Upper half of a toy boxing robot's left forearm and fist. Datum: the elbow pin's axis at the joint with the lower half; x toward the fist, z up along the pin.

- Elbow pin: steel, 2 mm, ends at z = 11. It turns with the forearm.
- The upper arm's knuckle, 12.8 mm across, fills the elbow up to z = 8.6. Its neck, 9 mm wide, leaves toward the body as the elbow bends from 25° to 85°.
- An O-ring, 5 x 1.5 mm, lies on the knuckle round the pin. Squeezed by 0.3 mm, it must hold the elbow where a child sets it.
- The lower half takes two 2.2 x 6.5 mm screws from below, at x = 15 and 33 mm.
- The fist's front should be 45 to 50 mm from the pin.
- Load: a 70 N pull on the hand, shared with the lower half.
- 60,000 a year; one per robot.

The elbow works as a fork: this half carries the upper ear, the other half the lower. The ear is 16.4 mm across and starts at z = 8.8, just clear of the knuckle. A groove in it ends at z = 9.8, which leaves the ring 1.2 of its 1.5 mm and so gives the 0.3 mm squeeze. About 2.9 mm of ear remains above the groove.

The pin's hole has only 0.06 mm of play and stops short of the outside, so the pin is hidden and can't come out upward.

Behind the elbow and on the side toward the body the wall is cut away, to let the upper arm's neck swing through its 60°.

The rest is a hollow ABS shell, 1.6 mm thick, out to the fist 47.4 mm from the pin. Two screw bosses reach 1.2 mm past the joint and line up the lower half. Sleeve, guard, thumb and hand all lean in from the joint, so it draws straight up.

The model, in CadQuery:

```python
"""Left forearm top."""

import math

import cadquery as cq

WALL = 1.6
DRAFT = 1.0  # on shells
RIB_DRAFT = 0.6  # on ribs, bosses and bores
LEAD_IN = 0.3  # chamfer on what is put into or onto something
SPIGOT = 1.2  # a boss enters its screw well, and so locates the halves
SCREW_PILOT, SCREW_BOSS = 1.76, 4.4
PIN_D = 2
SEAT_PLAY = 0.06
RING_BORE, RING_CORD, RING_SQUEEZE = 5, 1.5, 0.3  # O-ring 5 x 1.5
ELBOW_PIN_L = 22
KNUCKLE_R = 6.4
KNUCKLE_Z = 8.6
SLEEVE = [(0, 8.8, 8.9), (0, 5.6, 12.2), (22.4, 8.2, 8.2), (22.4, 5, 11.5)]
WRIST = [(18, 7.2, 7.2), (18, 4.4, 10.3), (30, 7.2, 7.2), (30, 4.4, 10.3)]
THUMB = [(24.4, -6.8, 10.6), (26, -8, 11.8), (40.2, -8, 11.8), (41.2, -6.8, 11.8), (41.2, -0.2, 11.8), (41.2, 1, 10.2), (26, -0.2, 11.8), (24.4, 4, 6.4), (37, 4, 6.4)]
HAND = [(24.4, 7.2, 10.6), (26, 8.3, 11.9), (44, 8.3, 11.9), (46.6, 8.3, 9.6), (47.4, 7.4, 9.6), (42.6, 2.6, 11.9), (26, 2.6, 11.9), (36, -1, 7.2), (24.4, -1, 7.2)]  # a groove parts it from the thumb
GUARD = [(20.5, 4.4, 11), (23, 3.6, 13.2), (33, 3.6, 13.2), (35, 4.4, 11)]
FORK_R, FORK_IN, FORK_Z = 8.2, KNUCKLE_Z + 0.2, 12.7
FOREARM_SCREWS = (15, 33)


def scaled(way, k):
    return tuple(k * v for v in way)


def dot(a, b):
    return sum(u * v for u, v in zip(a, b))


def cross(a, b):
    return a[1] * b[2] - a[2] * b[1], a[2] * b[0] - a[0] * b[2], a[0] * b[1] - a[1] * b[0]


def step(a, way, k=1.0):
    return tuple(u + k * v for u, v in zip(a, way))


def both(corners):
    return [*corners, *[(x, -y, z) for x, y, z in corners]]


def facets(corners):
    """The planes (normal, distance) that wrap the corners, the largest first."""
    found = []
    for i, a in enumerate(corners):
        for j, b in enumerate(corners[i + 1:], i + 1):
            for c in corners[j + 1:]:
                n = cross(step(b, a, -1), step(c, a, -1))
                size = math.hypot(*n)
                if size > 1e-6:
                    for normal in (scaled(n, 1 / size), scaled(n, -1 / size)):
                        if all(dot(normal, p) <= dot(normal, a) + 1e-6 for p in corners):
                            found.append((-round(size, 4), normal, dot(normal, a)))
    return [plane[1:] for plane in sorted(found)]


def armour_planes(corners):
    """The facets of a block as a mould leaves them: each leans in from the seam by the draft or more, and those that nearly agree are one."""
    lean = math.radians(DRAFT)
    rim = sorted({(x, y, 0.0) for x, y, _ in corners})
    planes = []
    for n, d in facets([*rim, *set(corners)]):
        if n[2] > math.sin(lean) and all(dot(n, m) < math.cos(math.radians(6)) for m, _ in planes):
            planes.append((n, d))
    for i, a in enumerate(rim):
        for b in rim[i + 1:]:
            n = cross(step(b, a, -1), (0, 0, 1))
            for out in (scaled(n, 1 / math.hypot(*n)), scaled(n, -1 / math.hypot(*n))):
                if all(dot(out, p) <= dot(out, a) + 1e-6 for p in rim):
                    leaning = step(scaled(out, math.cos(lean)), (0, 0, 1), math.sin(lean))
                    planes.append((leaning, dot(leaning, a)))
    return planes


def armour(corners, wall=0.0):
    """A faceted block from the seam upward. With wall, the room inside it, which runs on past the seam."""
    block = cq.Workplane("XY", origin=(0, 0, -1 if wall else 0)).box(120, 60, 30, centered=(True, True, False))
    for n, d in armour_planes(corners):
        outside = cq.Workplane(cq.Plane(origin=scaled(n, d - wall), normal=n)).rect(400, 400).extrude(200)
        block = block.cut(outside)
    return block


def grown(outline, by):
    """A clockwise polygon with each side moved outward."""
    sides = zip(outline, [*outline[1:], outline[0]])
    normals = [((a[1] - b[1]) / math.dist(a, b), (b[0] - a[0]) / math.dist(a, b)) for a, b in sides]
    return [step(p, step(m, n), by / (1 + dot(m, n))) for p, m, n in zip(outline, [normals[-1], *normals], normals)]


def prism(outline, start, end, draft=RIB_DRAFT):
    """An outline at start, drawn along z to end; it widens on the way by the draft."""
    wide = grown(outline, abs(end - start) * math.tan(math.radians(draft)))
    wires = [cq.Wire.makePolygon([(x, y, z) for x, y in points], close=True) for points, z in ((outline, start), (wide, end))]
    return cq.Workplane(obj=cq.Solid.makeLoft(wires, True))


def peg(x, d, start, end, draft=RIB_DRAFT):
    """A round boss or bore that is d across at start and widens toward end by the draft."""
    length = abs(end - start)
    cone = cq.Solid.makeCone(
        d / 2,
        d / 2 + length * math.tan(math.radians(draft)),
        length,
        cq.Vector(x, 0, start),
        cq.Vector(0, 0, 1 if end > start else -1),
    )
    return cq.Workplane(obj=cone)


def forearm_body(wall=0.0):
    body = armour(both(SLEEVE), wall)
    for corners in (both(WRIST), HAND, THUMB, both(GUARD)):
        body = body.union(armour(corners, wall))
    return body


elbow = [(-10, 10), (0.2, 10), (0.2, 7), (1.7, 7), (KNUCKLE_R + 0.8, 2), (KNUCKLE_R + 0.8, -10), (-10, -10)]  # open behind and on the inner side, for the upper arm

room = forearm_body(WALL)
for x in FOREARM_SCREWS:
    room = room.cut(peg(x, SCREW_BOSS, -SPIGOT, 14))
room = room.cut(peg(0, 2 * KNUCKLE_R - 2.2, FORK_IN, 14, DRAFT))

arm = (
    forearm_body()
    .union(peg(0, 2 * FORK_R, FORK_Z, 0, DRAFT))
    .cut(room)
    .cut(prism(elbow, FORK_IN, -1))
)
for x in FOREARM_SCREWS:
    arm = arm.union(peg(x, SCREW_BOSS, -SPIGOT, 0))

# groove of the friction ring
groove = (
    cq.Workplane("XY", origin=(0, 0, KNUCKLE_Z))
    .circle(RING_BORE / 2 + RING_CORD + 0.3)
    .circle(RING_BORE / 2 - 0.1)
    .extrude(RING_CORD - RING_SQUEEZE)
)
arm = arm.cut(groove)

for x in FOREARM_SCREWS:
    arm = arm.cut(peg(x, SCREW_PILOT + 0.06, -SPIGOT, 10, -RIB_DRAFT))

# elbow pin
arm = arm.cut(cq.Workplane("XY").circle((PIN_D + SEAT_PLAY) / 2).extrude(ELBOW_PIN_L / 2 + 0.1))
pin_mouth = cq.selectors.BoxSelector((-1.5, -1.5, FORK_IN - 0.3), (1.5, 1.5, FORK_IN + 0.3), boundingbox=True)
arm = arm.edges(pin_mouth).chamfer(LEAD_IN)

result = arm
```
